At a drone's tail, one piece should carry three radio parts. They are an SMA jack with a 16 x 5.7 mm flange and M2 screws 12.2 mm apart, a 15 mm square positioning module that must see the sky, and a 2.2 mm dipole rod lying across the craft. It pushes onto two 5 mm standoffs, 30 mm high and 23 mm apart. Measure from the midpoint of their feet, x to the rear. An XT60 battery plug, 15.6 mm wide and 8.1 mm deep, hangs at x = 7.8 from a top plate at z = 30. Its flange, 27 mm wide and 6.5 mm deep, reaches down to z = 26.5, and the plastic cover on its terminals to z = 10.5. The terminals must stay apart from the jack. The floor plate, 3 mm thick under z = 0, ends at x = 4, but a 14 mm wide tongue runs on to x = 30. The ground is at z = -6. Crashes are normal, and 20,000 are needed a year.

It has to survive knocks and hold most parts without screws, so it is moulded in TPU. Collars 6 mm high, bored 4.85 mm, grip the standoffs near their tops.

The body is a wedge whose roof slopes 28 degrees to the rear. The jack stands square to that slope in a 2.5 mm wall, with its flange in a slot underneath. A wall of the well round the battery plug screens the jack's flange, but ends at z = 15.5, above most of the terminals. Below it, only the terminals' cover keeps them from the jack's tail, which ends 9 mm under the slope and 1.5 mm behind the cover. So the plug must never be fitted without its cover.

Further down the slope, a 14.5 mm pocket, 3.5 mm deep, pinches the positioning module under open sky. The dipole snaps up into a 1.9 mm clip through a 1.4 mm throat.

The inside is hollow and open below and to the front. A core can form it, and wires can run in over the tongue. The underside ends at z = -5.4, just off the ground. Slides form the clip and the flutes on both flanks.

The model, in CadQuery:

```python
"""Tail mount."""

import math
import cadquery as cq

M2_HOLE = 2.2
POST_H = 30
REAR_X = 106.5
REAR_Y = 11.5
DECK_END = 110.5
DRAFT = 1
LEAN = 28
SMA_X = 18.1
SMA_Z = 18.2
SMA_HOLE = 6.5
SMA_WALL = 2.5
FLANGE_L = 16
FLANGE_W = 5.7
FLANGE_T = 1.7
FLANGE_HOLES = 12.2
TAIL_FRONT, TAIL_BACK, TAIL_TOP, TAIL_END, TAIL_KEEL, TAIL_BELLY = 1.5, 14.3, 26.3, 42.3, -5.4, -2.7
TAIL_HALF, WEDGE_HALF, WELL_HALF, WELL_BACK, DECK_T, SLOPE_L = 14.6, (14.8, 11.2), 8.9, 12.5, 6.5, 23
COLLAR_OD, COLLAR_H, COLLAR_BORE = 8.4, 6, 4.85
GPS_W = 15
GPS_AT = 14.2
GPS_SINK = 3.5
GPS_GRIP = 0.5
GPS_WAY = 5.5
FLUTES, FLUTE_W, FLUTE_DEPTH = [(13, -6.5, 17), (11.5, -12, 10)], 2.2, 0.7  # along the slope, under it, length
DIPOLE_X = 36.7
DIPOLE_Z = -2.4
CLIP_BORE, CLIP_THROAT, CLIP_MOUTH = 1.9, 1.4, 2.8

SIN, COS = math.sin(math.radians(LEAN)), math.cos(math.radians(LEAN))
SLOPE = cq.Plane(origin=(SMA_X, 0, SMA_Z), xDir=(COS, 0, -SIN), normal=(SIN, 0, COS))  # x runs down the tail mount's slope, z along the antenna


def on_slope(along, above=0.0):
    """x and z of a point of the tail mount."""
    point = SLOPE.toWorldCoords((along, 0, above))
    return point.x, point.z


def tail_side():
    """The side outline of the tail mount, from its top front corner."""
    step = DECK_END - REAR_X + 0.3
    return [(TAIL_FRONT, TAIL_TOP), (TAIL_FRONT + 0.4, 0), (step, 0), (step + 0.1, TAIL_BELLY), (18, TAIL_BELLY), (23.5, TAIL_KEEL), (TAIL_END, TAIL_KEEL),
            (TAIL_END - 0.2, -0.5), on_slope(SLOPE_L), on_slope((TAIL_BACK - SMA_X) / COS), (TAIL_BACK - 0.2, TAIL_TOP)]


def tail_hollow():
    """The XT60's well and the room under the slope, open below and to the front."""
    def ceiling(x):
        return x, SMA_Z - (x - SMA_X) * math.tan(math.radians(LEAN)) - DECK_T / COS
    side = [(-1, TAIL_KEEL), (TAIL_END - 2.5, TAIL_KEEL), ceiling(TAIL_END - 2.7), ceiling(WELL_BACK), (WELL_BACK - 0.3, TAIL_TOP), (-1, TAIL_TOP)]
    return (
        cq.Workplane("XY", origin=(0, 0, TAIL_KEEL))
        .rect(3 * TAIL_END, 2 * WELL_HALF)
        .extrude(TAIL_TOP - TAIL_KEEL, taper=DRAFT)
        .intersect(cq.Workplane("XZ").polyline(side).close().extrude(TAIL_HALF, both=True))
    )


def gps_pocket():
    """The pocket in the slope; its upper wall stands upright, so that it leaves the mould."""
    ramp, seat = GPS_SINK * math.tan(math.radians(LEAN + DRAFT)), GPS_W - GPS_GRIP
    floor = cq.Sketch().rect(seat, seat).vertices().fillet(1)
    mouth = cq.Sketch().rect(seat + ramp, seat + 0.12).vertices().fillet(1)
    return (
        cq.Workplane(SLOPE)
        .workplane(offset=-GPS_SINK)
        .center(GPS_AT, 0)
        .placeSketch(floor, mouth.moved(cq.Location(cq.Vector(-ramp / 2, 0, GPS_SINK))))
        .loft(ruled=True)
    )


def gps_way():
    """The way for the module's wires."""
    slot = cq.Workplane(SLOPE).workplane(offset=-GPS_SINK).center(GPS_AT - 3, 0).slot2D(GPS_WAY + 1, 4, 90)
    down = cq.Vector(0, 0, -(DECK_T - GPS_SINK) / COS)
    return cq.Workplane(obj=cq.Solid.extrudeLinear(slot.val(), [], down))


def sma_seat():
    """The slot under the slope for the jack's flange. The well's wall stays between it and the battery plug, and ends in a land."""
    ramp = (DECK_T - SMA_WALL) * math.tan(math.radians(LEAN + DRAFT))
    width, length, land = FLANGE_W + 0.4, FLANGE_L + 0.2, SMA_WALL + FLANGE_T + 0.5
    flare = 2 * (DECK_T - land) * math.tan(math.radians(DRAFT))
    seat = (
        cq.Workplane(SLOPE)
        .workplane(offset=-SMA_WALL)
        .rect(width, length)
        .workplane(offset=SMA_WALL - DECK_T)
        .center(ramp / 2, 0)
        .rect(width + ramp, length + 0.15)
        .loft(ruled=True)
    )
    step = (
        cq.Workplane(SLOPE)
        .workplane(offset=-land)
        .center(-width / 2, 0)
        .rect(width, length - 0.2)
        .workplane(offset=land - DECK_T)
        .rect(width + flare, length - 0.2 + flare)
        .loft(ruled=True)
    )
    return seat.union(step)


def side_cuts():
    """The flutes and the dipole's clip on the left side."""
    flank = cq.Plane(origin=(0, -WEDGE_HALF[0], TAIL_KEEL), xDir=(1, 0, 0), normal=(0, TAIL_KEEL - TAIL_TOP, WEDGE_HALF[0] - WEDGE_HALF[1]))
    jaw = [(CLIP_THROAT / 2, 0), (CLIP_THROAT / 2, -CLIP_THROAT), (CLIP_MOUTH / 2, TAIL_KEEL - DIPOLE_Z)]
    clip = cq.Workplane("XZ", origin=(DIPOLE_X, 1 - WELL_HALF, DIPOLE_Z))
    cuts = clip.circle(CLIP_BORE / 2).extrude(8).union(
        cq.Workplane("XZ", origin=(DIPOLE_X, 1 - WELL_HALF, DIPOLE_Z))
        .polyline([(-x, z) for x, z in jaw] + jaw[::-1])
        .close()
        .extrude(8)
    )
    for along, under, length in FLUTES:
        x, z = on_slope(along, under)
        slot = cq.Workplane(flank).workplane(offset=-FLUTE_DEPTH).center(x, z - TAIL_KEEL).slot2D(length, FLUTE_W, -LEAN)
        flute = cq.Solid.extrudeLinear(slot.val(), [], cq.Vector(0, -(FLUTE_DEPTH + 3), 0))
        cuts = cuts.union(cq.Workplane(obj=flute))
    return cuts


def make_tail_mount():
    column = cq.Sketch().rect(2 * TAIL_BACK, 2 * TAIL_HALF).vertices(">X").fillet(6)
    low, high = WEDGE_HALF
    wedge = (
        cq.Workplane("YZ", origin=(8, 0, 0))
        .polyline([(-low, TAIL_KEEL), (low, TAIL_KEEL), (high, TAIL_TOP), (-high, TAIL_TOP)])
        .close()
        .extrude(TAIL_END + 1 - 8)
    )
    posts = [(0, -REAR_Y), (0, REAR_Y)]
    collars = (
        cq.Workplane("XY", origin=(0, 0, POST_H - COLLAR_H))
        .pushPoints(posts)
        .circle(COLLAR_OD / 2)
        .extrude(COLLAR_H, taper=DRAFT)
    )
    bores = (
        cq.Workplane("XY", origin=(0, 0, TAIL_KEEL - 1))
        .pushPoints(posts)
        .circle(COLLAR_BORE / 2)
        .extrude(POST_H - TAIL_KEEL + 2)
    )
    sma_holes = (
        cq.Workplane(SLOPE)
        .circle(SMA_HOLE / 2)
        .pushPoints([(0, -FLANGE_HOLES / 2), (0, FLANGE_HOLES / 2)])
        .circle(M2_HOLE / 2)
        .extrude(-SMA_WALL)
    )
    cuts = side_cuts()
    return (
        cq.Workplane("XY", origin=(0, 0, TAIL_KEEL))
        .placeSketch(column)
        .extrude(TAIL_TOP - TAIL_KEEL, taper=DRAFT)
        .union(wedge)
        .intersect(cq.Workplane("XZ").polyline(tail_side()).close().extrude(TAIL_HALF + 1, both=True))
        .cut(tail_hollow())
        .union(collars)
        .cut(bores)
        .cut(gps_pocket())
        .cut(gps_way())
        .cut(sma_seat())
        .cut(cuts)
        .cut(cuts.mirror("XZ"))
        .cut(sma_holes)
    )


result = make_tail_mount()
```
